Design the visible upper body of a robot mower, about 520 long and 380 wide, 30,000 a year. It floats 8 mm in every level direction. Datum: rear axle, centreline, ground; x aft, z up.

- Four ball sockets of rubber, 16.6 mm across, from 4 below to 7 above their centres at (-292, ±70, 178) and (86, ±100, 208).
- Three magnets, 8 x 4, with lower faces at (-302, ±22, 146) and (60, 108, 176).
- A fixed control console rises through it, from x -250 to 69 and 182 wide. Its hinge lugs and buffers stop the body's opening after 8 mm. A ledge round it reaches 17 mm out under the body, with its top at z 190 at the nose, 217.5 at x -90 and 221 at the tail.
- Wheels 190 high reach y ±185 at x 0.
- A separate skirt hangs below on twelve 4.2 mm screws, about 15 mm inside the body's wall. Six of them, along the flanks, sit some 45 to 60 mm above its lower edge.

It must stand years of sun, bumps of 70 N, and being grabbed to lift the 10 kg machine, 25 N a socket. Buyers judge the product by this surface.

Sun, colour and gloss settle the material: ASA, moulded in a polished cavity. A 3 mm wall, curved both ways and creased along the shoulders, is stiff without ribs that would show outside.

The opening leaves at least 11 mm beside the console's wall, 17 at the nose and 13 at the tail, all more than the 8 mm float. Its edge turns down by 5 mm, which stiffens it and hides the wall's thickness; the console's ledge backs the gap. At the rear the flanks swell out over the wheels.

Everything that the shell carries hangs from its inside and faces down, so the mould opens without slides. Four cups of 16 mm bore and 1.5 mm wall squeeze the 16.6 mm sockets. Three stalks hold the magnets in 8.1 mm seats, and twelve bosses with 3.4 mm pilot holes take the skirt's screws. Thick roots would leave sink marks on the gloss: a plain glossy 3 mm wall bears roots of about 1.5 mm, and these are 2.5 to 2.9. So a groove 1 mm deep and wide runs round every root, and every hollow and pilot hole goes on to 0.5 mm short of the wall's middle. With about 2 mm of wall left on both sides of a root, no spot is thicker than about 2 + 2.9² / (4 x 2) = 3.1 mm; a 1.5 mm root on a plain wall makes 3 + 1.5² / (4 x 3) = 3.2. Cups with a 2 mm wall would have roots of 3.3 mm and spots of 3.4. A socket's 25 N bend the thinned wall round a cup by about 1.1 x 25 / 2² = 7 MPa, and ASA yields at about 40.

The cover's stops, which keep the body from turning into a tyre, are set 8 mm from rear cups with a 2 mm wall. The cover's designer is asked to bring them 0.5 mm nearer. A bump of 70 N that ends on a stop pushes one cup sideways, some 17 mm below the wall, and bends the thinned wall round its 9.7 mm radius by about 0.9 x 70 x 17 / (9.7 x 2²) = 28 MPa. One such bump does no harm, but years of them may crack the groove's sharp corners, so the first mouldings must be bumped against the stops some thousands of times.

CAD program (build123d, mm):

```python
"""Shell."""

from functools import cache
from itertools import accumulate
from math import prod, radians, tan
from build123d import *

HULL_WALL = 3
SHELL_WALL = 3
SHELL_LIP = 5
SHELL_GAP = 1.2
SHELL_LOW = 107.1
SHELL_CREST, SHELL_CROWN = [(-375, 163), (-260, 209), (-150, 234), (-20, 243), (138, 230)], 0.001
SHELL_ROWS = [  # console opening, shoulder crease, lower edge, swell of the flank
    ((-268, 0), (-376, 0), (-378.5, 0, 154), 0),
    ((-267, 35), (-373, 55), (-375.5, 55.5, 152.5), 0),
    ((-261.5, 65), (-365, 98), (-367.5, 99, 149.5), 0),
    ((-254, 83), (-360, 112), (-362, 115.5, 148), 0),
    ((-247, 91), (-344, 119), (-345, 131, 128), 0.5),
    ((-240, 96), (-328, 124), (-329, 144, 110), 1),
    ((-232, 99), (-312, 128), (-316, 149, 107), 1),
    ((-218, 101), (-283, 133), (-284, 155, 112), 1.5),
    ((-205, 102), (-262, 136), (-263, 158, 116), 1.5),
    ((-165, 104), (-197, 140), (-195, 164, 126), 2),
    ((-118, 104), (-135, 141), (-130, 170, 135), 2),
    ((-100, 103.5), (-112, 141), (-106, 176, 140), 2),
    ((-85, 103), (-92, 141), (-90, 181, 153), 3),
    ((-60, 102), (-64, 140.5), (-66, 186, 174), 5.5),
    ((-35, 100.5), (-36, 139.5), (-38, 189, 190), 7.5),
    ((-5, 98.5), (-3, 136.5), (-3, 190, 196), 8.5),
    ((28, 95.5), (45, 128), (48, 188.5, 197), 8.5),
    ((48, 93), (80, 119.5), (86, 185, 196), 7.5),
    ((60, 90), (98, 114), (104, 179, 197), 6.5),
    ((67, 86), (112, 108.5), (115, 165, 201), 4.5),
    ((72, 80), (123, 103.5), (124.5, 135, 209), 1.5),
    ((76, 71), (130, 100), (132.5, 103, 213.5), 0),
    ((80, 50), (133, 78), (135.5, 78.5, 217), 0),
    ((83, 0), (138, 0), (140.5, 0, 222), 0),
]
SKIRT_ROWS = [  # foot of the upper wall, shoulder of the ledge, lower edge, depth of the label panel, height of the hidden rim
    ((-377.5, 0, 104), (-378.5, 0, 90), (-381, 0, 22), 0, 0),
    ((-374.5, 55, 104), (-375.5, 55, 90), (-378.5, 57, 22), 0, 0),
    ((-367, 98, 104), (-368.5, 99, 90), (-371.5, 101, 22), 0, 0),
    ((-360.5, 114, 101), (-363, 121, 87), (-364.5, 123, 22), 0, 0),
    ((-344, 130.5, 99), (-349, 139, 85), (-350, 141, 21), 0, 12),
    ((-327.5, 142, 98), (-331, 151, 83), (-331.5, 153, 21), 0, 38),
    ((-315, 147, 98), (-317, 157, 83), (-317, 159, 21), 0, 50),
    ((-279, 154, 98), (-277, 166, 87), (-258, 172, 21), 0, 56),
    ((-270, 155, 100), (-270, 162, 92), (-251, 173.5, 21), 7, 58),
    ((-197, 162, 109), (-198, 169, 102), (-190, 181, 21), 8, 64),
    ((-127, 171, 122), (-125, 180, 115), (-126, 189.5, 21), 8, 62),
    ((-104, 184, 124), (-101, 196, 116), (-104, 198.5, 21), 0, 56),
    ((-86, 190, 129), (-84, 198.5, 123), (-79, 201, 21), 0, 26),
    ((-58, 194.5, 142.5), (-56, 201, 138), (-48, 203, 75), 0, 0),
    ((-30, 196, 156.5), (-29, 202.5, 152), (-20, 204, 89), 0, 0),
    ((2, 197, 169.5), (2, 203.5, 165), (8, 205, 102), 0, 0),
    ((50, 195.5, 170), (50, 203, 165), (52, 204.5, 101), 0, 0),
    ((84, 187, 171), (87, 201, 163), (88, 202.5, 101), 0, 0),
    ((102, 180, 171), (109, 194, 162), (110, 195.5, 101), 0, 0),
    ((115, 165, 171), (124, 175, 162), (125.5, 176, 101), 0, 0),
    ((123.5, 134, 171), (134, 138, 162), (135.5, 138, 100), 0, 0),
    ((130.5, 101, 171), (140.5, 101, 162), (142.5, 101, 97), 0, 0),
    ((136.5, 79, 106), (146, 80, 94), (146.5, 80, 72), 0, 0),
    ((141, 0, 106), (150, 0, 94), (150.5, 0, 72), 0, 0),
]
NOSE_TABS = {1: 1, 6: 5}
SKIRT_TABS = {8: 0, 10: 0, 18: 7, 20: 7}
SHELL_GATE = (5.5, 2.4)
DECK_Z = 142
BIG_PILOT = 3.3
BIG_BOSS = 8.4
POSTS = [(-292, 70, DECK_Z), (86, 100, 172)]
BALL_RISE = 36
SOCKET_D = 16
CUP_WALL = 1.5
ROOT_GROOVE = 1  # width of the groove round the root of each cup, stalk and boss
ROOT_SHORT = 0.5  # from the wall's middle down to the grooves' floors and the hollows' ends
BUMP_AT = [(-302, -22, DECK_Z), (-302, 22, DECK_Z), (60, 108, POSTS[1][2])]  # the sensor in the tail feels a blow that turns the shell about its nose


def both(places):
    """Each place and its twin on the other side of the mower."""
    return [(x, s * y, *rest) for x, y, *rest in places for s in ((-1, 1) if y else (1,))]


def slab(x0, x1, y0, y1, z0, z1):
    return Pos(min(x0, x1), min(y0, y1), min(z0, z1)) * Solid.make_box(abs(x1 - x0), abs(y1 - y0), abs(z1 - z0))


def peg(x, y, z0, z1, d, draft=0.6):
    """A round boss or hole that has the diameter d at z0 and narrows toward z1."""
    height, base = abs(z1 - z0), Plane((x, y, z0), x_dir=(1, 0, 0), z_dir=(0, 0, z1 - z0))
    return Solid.make_cone(d / 2, d / 2 - height * tan(radians(draft)), height, base) if draft else Solid.make_cylinder(d / 2, height, base)


CUT = Mode.SUBTRACT


def curve(points, x):
    """The height at x of the smooth curve through the points."""
    return sum(z * prod((x - b) / (a - b) for b, _ in points if b != a) for a, z in points)


def flipped(p):
    return Vector(p.X, -p.Y, p.Z)


def outward(ring, i):
    """The level direction that points out of a half ring at station i."""
    before = ring[i - 1] if i else flipped(ring[1])
    after = ring[i + 1] if i + 1 < len(ring) else flipped(ring[-2])
    way = (ring[i] - before).normalized() + (after - ring[i]).normalized()
    return Vector(-way.Y, way.X, 0).normalized()


def sunk(rings, wall):
    """The rings, listed from the middle outward, moved by one wall into the surface that they span."""
    moved = []
    for k, ring in enumerate(rings):
        row, moved_row = [flipped(ring[1]), *ring, flipped(ring[-2])], []
        for i, p in enumerate(ring):
            across = [(rings[j][i] - p) * (j - k) for j in (k - 1, k + 1) if 0 <= j < len(rings)]
            normals = [along.cross(a).normalized() for a in across for along in (p - row[i], row[i + 2] - p)]
            a, b, c = (sum((n * n.dot(e) for n in normals), e * (0.02 * len(normals))) for e in (Vector(1, 0, 0), Vector(0, 1, 0), Vector(0, 0, 1)))
            total = sum(normals, Vector()) * (-1.02 * wall)
            moved_row.append(p + (b.cross(c) * total.X + c.cross(a) * total.Y + a.cross(b) * total.Z) / a.dot(b.cross(c)))
        moved.append(moved_row)
    return moved


def skin(bands, guide, corners=()):
    """A solid lofted through bands of half rings, mirrored about y = 0 and creased at the corner stations.
    It closes on itself, or its first and last rings are flat and are capped. The guide ring spaces the stations."""
    last = len(guide) - 1
    ends = corners or (0, last)
    runs = [range(s * a, s * (b + 1), s) for a, b in zip(ends, ends[1:]) for s in (1, -1)]
    if corners:
        runs += [range(-ends[0], ends[0] + 1), range(ends[-1], 2 * last - ends[-1] + 1)]

    def points(ring, run):
        return [ring[i] if 0 <= i <= last else flipped(ring[-i if i < 0 else 2 * last - i]) for i in run]

    def edge(ring, run):
        spots, through = points(guide, run), points(ring, run)
        places = [0, *accumulate((b - a).length for a, b in zip(spots, spots[1:]))]
        across = None if corners else [Vector(0, (through[j].Y - through[i].Y) / (places[j] - places[i]), 0) for i, j in ((0, 1), (-2, -1))]
        return Edge.make_spline(through, across, parameters=places, scale=False)

    faces = [face for band in bands for run in runs for face in Shell.make_loft([Wire([edge(ring, run)]) for ring in band], len(band) == 2).faces()]
    if bands[0][0] != bands[-1][-1]:
        faces += [Face(Wire([edge(ring, run) for run in runs])) for ring in (bands[0][0], bands[-1][-1])]
    return Solid(Shell(faces)).fix()


def pairs(*rings):
    return [list(pair) for pair in zip(rings, rings[1:])]


def walled(outer, inner):
    """The bands of a wall: along the outer face, over the rim and back along the inner face."""
    return [*outer, [outer[-1][-1], inner[-1][-1]], *(band[::-1] for band in inner[::-1])]


def shell_top(x, y):
    return Vector(x, y, curve(SHELL_CREST, x) - SHELL_CROWN * y * y)


@cache
def shell_bands():
    """Outer bands, inner bands and guide ring of the red shell."""
    top = [[shell_top(*(o + (c - o) * k / 3 for o, c in zip(opening, crease))) for opening, crease, _, _ in SHELL_ROWS] for k in range(4)]
    edge = [Vector(row[2]) for row in SHELL_ROWS]
    lip = [p - outward(top[0], i) * 0.8 - Vector(0, 0, SHELL_LIP) for i, p in enumerate(top[0])]
    step = [p + outward(top[3], i) * 1.1 - Vector(0, 0, 2.2) for i, p in enumerate(top[3])]
    proud = [a - b for a, b in zip(step, sunk([step, edge], 1)[0])]
    flank = [[a + (b - a) * t + n * (row[3] * share) for a, b, n, row in zip(step, edge, proud, SHELL_ROWS)] for t, share in ((0.4, 1), (0.8, 0.8))]
    inside = sunk([lip, *top, *flank, edge], SHELL_WALL)
    inner_lip = [p + outward(top[0], i) * 2 for i, p in enumerate(lip)]
    inner_step = [p + (q - r) for p, q, r in zip(step, inside[4], top[3])]
    plain_step, *plain_flank = sunk([step, *flank, edge], SHELL_WALL)
    inner_flank = [[p + (q - r) * share for p, q, r in zip(ring, inner_step, plain_step)] for ring, share in zip(plain_flank, (0.6, 0.2, 0))]
    outer = [[lip, top[0]], top, [top[3], step], [step, *flank, edge]]
    inner = [[inner_lip, inside[1]], inside[1:5], [inside[4], inner_step], [inner_step, *inner_flank]]
    return outer, inner, [(a + b + c) / 3 for a, b, c in zip(top[0], top[3], edge)]


@cache
def shell_skin():
    outer, inner, guide = shell_bands()
    return skin([*walled(outer, inner), [inner[0][0], outer[0][0]]], guide)


@cache
def skirt_bands():
    """Outer bands, inner bands and guide ring of the black skirt. Its rim runs up inside the shell."""
    step, _, _, edge = shell_bands()[1][-1]
    foot, shoulder, bottom = ([Vector(row[k]) for row in SKIRT_ROWS] for k in range(3))
    tuck = [p - outward(edge, i) * SHELL_GAP - Vector(0, 0, 3) for i, p in enumerate(edge)]
    rim = []
    for i, (a, b, row) in enumerate(zip(edge, step, SKIRT_ROWS)):
        rim.append(a + (b - a) * (row[4] / (b.Z - a.Z)) - outward(edge, i) * (SHELL_GAP + 0.4))
    lip = [b + (s - b) * (5 / (s.Z - b.Z)) + outward(bottom, i) * (row[3] / 20) for i, (s, b, row) in enumerate(zip(shoulder, bottom, SKIRT_ROWS))]
    panel = [b + (s - b) * (15 / (s.Z - b.Z)) - outward(bottom, i) * (0.8 * row[3]) for i, (s, b, row) in enumerate(zip(shoulder, bottom, SKIRT_ROWS))]
    rings = [rim, tuck, foot, shoulder, panel, lip, bottom]
    inside = sunk(rings, HULL_WALL)
    return pairs(*rings), pairs(*inside), shoulder


def under_shell(x, y):
    """The height of the middle of the shell's wall."""
    return sum(p.Z for p, _ in shell_skin().find_intersection_points(Axis((x, y, 0), (0, 0, 1)))[-2:]) / 2


def skirt_tab(station, drop):
    """The place of a screw tab inside the skirt: its top, with x toward the wall."""
    rim, tuck, foot = (band[0][station] for band in skirt_bands()[1][:3])
    z = skirt_bands()[0][0][0][station].Z - drop if drop else rim.Z + 1.4
    a, b = (rim, tuck) if z > tuck.Z else (tuck, foot)
    wall, way = a + (b - a) * ((z - 1.2 - a.Z) / (b.Z - a.Z)), outward(skirt_bands()[1][0][0], station)
    return Plane(Vector(wall.X, wall.Y, z) - way * 10, x_dir=way, z_dir=(0, 0, 1))


def tabs(stations):
    planes = [skirt_tab(*item) for item in stations.items()]
    return planes + [Plane(flipped(p.origin), x_dir=flipped(p.x_dir), z_dir=(0, 0, 1)) for p in planes if p.origin.Y > 1]


def hanging(x, y, z, d, draft=-0.6, short=0):
    """A boss or its hollow, which has the diameter d at z and ends in the shell's wall, or short of its middle."""
    top = under_shell(x, y)
    slope = Vector(under_shell(x - 2, y) - under_shell(x + 2, y), under_shell(x, y - 2) - under_shell(x, y + 2), 4)
    return peg(x, y, z, top + 12, d, draft).split(Plane((x, y, top - short), z_dir=slope), Keep.BOTTOM)


def root_groove(x, y, z, d):
    """Thins the wall round the root of a boss that has the diameter d at z, against sink marks."""
    top = under_shell(x, y)
    return hanging(x, y, top - 8, d + 2 * ((top - z) * tan(radians(0.6)) + ROOT_GROOVE), 0.6, ROOT_SHORT)


def shell_gates():
    return [(x, z + 0.1, way) for (x, _, z), way in ((SHELL_ROWS[0][2], -1), (SHELL_ROWS[-1][2], 1))]


with BuildPart() as shell:
    add(shell_skin().split(Plane.XY.offset(SHELL_LOW)))
    bosses, bores = [], []
    for x, y, z in (tab.origin for tab in tabs(NOSE_TABS | SKIRT_TABS)):
        bosses.append((x, y, z, BIG_BOSS - 0.6))
        bores.append(hanging(x, y, z, BIG_PILOT + 0.1, 0.5, ROOT_SHORT))
    for x, y, z in both(POSTS):  # cups for the post sockets
        bosses.append((x, y, z + BALL_RISE - 3, SOCKET_D + 2 * CUP_WALL))
        bores += [peg(x, y, z + BALL_RISE - 3, z + BALL_RISE + 3, SOCKET_D, 0), hanging(x, y, z + BALL_RISE + 3, SOCKET_D - 2, 0.6, ROOT_SHORT)]
    for x, y, z in BUMP_AT:  # stalks for the bump magnets
        bosses.append((x, y, z + 4, 11))
        bores += [peg(x, y, z + 4, z + 8, 8.1, 0), hanging(x, y, z + 8, 7.2, 0.6, ROOT_SHORT)]
    add([root_groove(*boss) for boss in bosses], mode=CUT)  # before the bosses, which fill the middle again
    add([hanging(*boss) for boss in bosses])
    add(bores, mode=CUT)
    add([slab(x, x - 1.5 * way, -SHELL_GATE[0] / 2, SHELL_GATE[0] / 2, z, z + SHELL_GATE[1]) for x, z, way in shell_gates()])  # lands where the gates are cut off

result = shell.part
```
